Gripping end for a sprue gripper with two swinging fingers. Each gripper takes two, so 1,600 a year. Datum: the finger's pivot axis; v runs up the finger, u outward.

- Fits a steel blade 3 mm thick, u = −3 to 7, ending at v = 26.5, with 4.2 mm holes at u = 2, v = 11.5 and 22.8. It must come off from outside with the blade in place.
- The opposite finger mirrors this one, its pivot 14 mm away. Fingers swing from 16.5° outward to 2.3° inward, where the two gripping ends must stop each other.
- Sprues are 4.5 to 25 mm thick, of plastic, some smooth. On the thickest, each finger leans out 9.5°.
- Grip: up to 58 N each, about v = 40.
- The housing below reaches v = 4.5 with the finger upright, and 14.5 mm either side of the gripper's centre.
- Room: 30 mm wide, up to v = 60.

At 9.5° of lean a smooth sprue slides out unless friction passes tan 9.5° = 0.17, so the face has to bite. It carries four rows of eight pyramids, 1.1 mm high. Flat lanes between them let a V cutter make the field in straight passes.

Shut, the tooth tips are 8.2 to 9 mm apart, too far for thin sprues. A lip above them stands 1.7 mm further in and closes to 4.2 mm. Below the teeth the jaw thickens to 13 mm, and these feet meet at 2.3° inward as the stop.

It is milled from 6061-T6 and anodised. A central 3.04 mm slit takes the blade. Two M4 screws pass through one cheek into threads in the other and clamp it. The grip's leverage puts 58 × 28.5 / 11.3 = 146 N on the upper screw's joint, little for an M4. With the slit central, the same piece fits either finger, turned half a turn. The foot starts at v = 7.2 and clears the housing by 1 mm when open.

CAD program (build123d, mm):

```python
"""Jaw. x is u and y is v; the screws come from -z."""

from build123d import *

SMALL_MOUTH = 0.15
LEVER_T = 3
BLADE_W = 10
BLADE_TOP = 26.5
BACK_U = 7  # the backs of lever and jaw are flush
SCREW_V = (11.5, 22.8)
JAW_W = 25
JAW_FOOT_V = 7.2
JAW_TOP = 51.8
JAW_FOOT_U = -6
JAW_FLOOR_U = 0  # the face that the teeth stand on
JAW_FLOOR_V = 33.3
JAW_LIP_U = -2.8
JAW_TOP_R = 7.5
JAW_KNEE_R = 7
JAW_FOOT_R = 2.5
JAW_EDGE = 0.2
JAW_SLOT_W = LEVER_T + 0.04
JAW_SLOT_TOP = BLADE_TOP + 0.2
TEETH_ROWS = 4
TEETH_COLUMNS = 8
TEETH_LANE = 0.6
TEETH_H = 1.1
SCREW_D = 4  # ISO 14580 M4 x 16, socket T20
SCREW_CLEAR_D = 4.3
SCREW_SEAT_D = 7.6
SCREW_SEAT_DEPTH = 3.7
SCREW_RELIEF = 3  # the far cheek's thread ends so far under its face
SCREW_U = BACK_U - BLADE_W / 2
TEETH_PITCH = JAW_W / TEETH_COLUMNS
JAW_FLOOR_TOP = JAW_FLOOR_V + TEETH_ROWS * TEETH_PITCH + TEETH_LANE
GRIP_V = (JAW_FLOOR_V + JAW_FLOOR_TOP) / 2
ON_BASE = (Align.CENTER, Align.CENTER, Align.MIN)


def rounded(corners):
    """A face through corners (x, y, radius), given anticlockwise."""
    with BuildSketch() as face:
        Polygon(*[corner[:2] for corner in corners], align=None)
        for x, y, radius in corners:
            if radius:
                fillet(face.vertices().sort_by_distance((x, y, 0))[0], radius)
    return face.sketch


def jaw_outline(floor=JAW_FLOOR_U):
    """The jaw from the side, in u and v; knee and lip slope at 45 degrees to the face at u = floor."""
    low, high = JAW_FLOOR_V - JAW_FLOOR_U, JAW_FLOOR_TOP + JAW_FLOOR_U
    return rounded([(BACK_U, JAW_FOOT_V, JAW_FOOT_R), (BACK_U, JAW_TOP, JAW_TOP_R), (JAW_LIP_U, JAW_TOP, 0),
                    (JAW_LIP_U, high - JAW_LIP_U, 0), (floor, high - floor, 0), (floor, low + floor, 0),
                    (JAW_FOOT_U, low + JAW_FOOT_U, JAW_KNEE_R), (JAW_FOOT_U, JAW_FOOT_V, JAW_FOOT_R)])


holes = [(SCREW_U, v) for v in SCREW_V]
with BuildPart() as jaw:
    extrude(jaw_outline(), JAW_W / 2, both=True)
    sides = jaw.faces().sort_by(Axis.Z)
    chamfer(sides[0].edges() + sides[-1].edges(), JAW_EDGE)
    # field of pyramids
    with BuildSketch(Plane((JAW_FLOOR_U, GRIP_V, 0), x_dir=(0, 1, 0), z_dir=(-1, 0, 0))):
        with GridLocations(TEETH_PITCH, TEETH_PITCH, TEETH_ROWS, TEETH_COLUMNS):
            Rectangle(TEETH_PITCH - TEETH_LANE, TEETH_PITCH - TEETH_LANE)
    extrude(amount=TEETH_H, taper=45)
    # slot for the lever
    with Locations((0, JAW_SLOT_TOP)):
        Box(JAW_W, JAW_TOP, JAW_SLOT_W, align=(Align.CENTER, Align.MAX, Align.CENTER), mode=Mode.SUBTRACT)
    # the near cheek takes the screws' heads, and the far cheek their threads
    with Locations(Plane.XY.offset(-JAW_W / 2)), Locations(*holes):
        Cylinder(SCREW_SEAT_D / 2, SCREW_SEAT_DEPTH, align=ON_BASE, mode=Mode.SUBTRACT)
        Cone(SCREW_SEAT_D / 2 + SMALL_MOUTH, SCREW_SEAT_D / 2, SMALL_MOUTH, align=ON_BASE, mode=Mode.SUBTRACT)
        Cylinder(SCREW_CLEAR_D / 2, JAW_W / 2, align=ON_BASE, mode=Mode.SUBTRACT)
    with Locations(Plane.XY.offset(JAW_W / 2)), Locations(*holes):
        Hole(SCREW_D / 2, JAW_W / 2)
        CounterSinkHole(SCREW_CLEAR_D / 2, SCREW_CLEAR_D / 2 + JAW_EDGE, SCREW_RELIEF, 90)

result = jaw.part
```
